Design a small aligner that keeps two neighbouring skin panels flush across a seam. A robot has twelve, so 2,400 are needed a year.

Take the edge of the carrying panel as datum. It is ABS; both panels are 3 mm thick, and the seam is 1 mm wide. The aligner stays on the inside of the carrying panel and reaches behind the next one, with at least 5 mm of overlap. On some seams it is set back 1.5 mm from the edge. The next panel may lean inward by up to 0.6 mm over the overlap, and it is slid on blind, by hand. Nothing may show from outside.

It only locates; body loads go elsewhere. The space is dry and indoors.

Twelve a robot make 2,400 a year, which is enough for a mould: if a plain two-part one costs 2,500 euros and saves 1 euro a piece, it pays for itself after 2,500 pieces, in about a year. The tab has no undercut, and needs only 1 degree of draft on its edges for that. Until the first robots have shown that it fits, I print it in ABS. That is also the carrying panel's plastic, so the two bond well.

The pad is 30 mm wide and 16 mm long, bonded flat behind the edge. The tongue runs 9 mm past it. Less the 1 mm seam that gives 8 mm of overlap, and still 6.5 mm where the tab is set back.

The tongue's face lies 0.7 mm below the pad's, which leaves room for a panel that leans in by 0.6 mm. Over its last 3 mm it slopes away to 1.8 mm, so a panel pushed on blind finds its way. The whole tab is 3.6 mm thick with a flat back. It prints lying on that back, with its layers along the tongue and no supports.

CAD program (CadQuery, mm):

```python
"""Seam tab. Bonded behind an edge by its face at z = 0; the tongue, with a lead-in, lies behind the next shell."""

import cadquery as cq

TAB_W = 30
TAB_H = 16
TAB_LAP = 8

result = (
    cq.Workplane("YZ")
    .polyline([(-TAB_H, 0), (0, 0), (0, -0.7), (TAB_LAP - 2, -0.7), (TAB_LAP + 1, -1.8), (TAB_LAP + 1, -3.6), (-TAB_H, -3.6)])
    .close()
    .extrude(TAB_W / 2, both=True)
)
```
